Please design the pin that makes a sliding lens cell follow a cam in a microscope objective. All radii are from the optical axis, and the pin points straight outward.

It stands on a flat of the brass cell at radius 9.15. An M1.6 x 5 cap screw, head 3 mm in diameter and 1.6 mm high, holds it from outside; the screw's tip must not pass radius 7.2. The pin runs through a straight 5 mm slot in the barrel wall, radius 9.5 to 12.47, which keeps the cell from turning. It then bears on a brass cam ring, radius 12.5 to 14.5. A collar turns just outside, with a bore of radius 14.5.

A spring presses the pin on the cam with up to 3.2 N while it slides 1 mm. At the ends of the cam it is also the stop, and takes 23 N sideways. Side play in the slot must stay under 0.05 mm. Yearly need: 1,500.

A plain round pin meets the sloping cam, the slot and both stops equally well, and it needs no angular alignment when it is screwed down. I turn it from 303 stainless, which is harder than the brass it rubs on, and passivate it.

The diameter is 4.96 mm, 0.04 mm less than the slot. The length is 5 mm, so the middle of the outer end lies at radius 14.15, well onto the cam. The end is flat, so its rim comes nearest to the turning collar: inside the 0.2 mm chamfer it reaches radius 14.33, which leaves 0.17 mm.

The screw has to disappear inside. A 3.2 mm counterbore starts 3.2 mm above the foot and puts the head's seat at radius 12.35. The 5 mm screw then ends at 7.35, just short of the limit, and its head lies 0.2 mm below the pin's end. The wall round the head is 0.88 mm. At the stop, the 23 N acts only about 1 mm beyond the slot's edge, so the pin hardly bends.

CAD program (build123d, mm):

```python
"""Follower. Its foot is at z = 0, which lies at radius 9.15 in the objective; +Z points outward from the optical axis."""

from build123d import *

RUN = 0.04
EDGE = 0.2
SLOT_W = 5
FOLLOWER_D, FOLLOWER_L, FOLLOWER_BORE, FOLLOWER_CBORE, FOLLOWER_SEAT = SLOT_W - RUN, 5, 1.7, 3.2, 3.2
KNURL_D = 34


def broken(d, length):
    """A plain outside with both edges broken."""
    return [(d - 2 * EDGE, 0), (d, EDGE), (d, length - EDGE), (d - 2 * EDGE, length)]


def section(outside, inside, grooves=(), recesses=()):
    """Half section of a turned piece. Outlines are (diameter, z), grooves and recesses (diameter, from, to)."""
    with BuildSketch(Plane.XZ) as half:
        Polygon(*[(d / 2, z) for d, z in outside + inside[::-1]], align=None)
        for cuts, side in ((grooves, Align.MIN), (recesses, Align.MAX)):
            for d, low, high in cuts:
                with Locations((d / 2, low)):
                    Rectangle(KNURL_D / 2, high - low, align=(side, Align.MIN), mode=Mode.SUBTRACT)
    return half.sketch


FOLLOWER_OUT = broken(FOLLOWER_D, FOLLOWER_L)
FOLLOWER_IN = [(FOLLOWER_BORE, 0), (FOLLOWER_BORE, FOLLOWER_SEAT), (FOLLOWER_CBORE, FOLLOWER_SEAT), (FOLLOWER_CBORE, FOLLOWER_L)]

with BuildPart() as follower:
    revolve(section(FOLLOWER_OUT, FOLLOWER_IN), Axis.Z)

result = follower.part
```
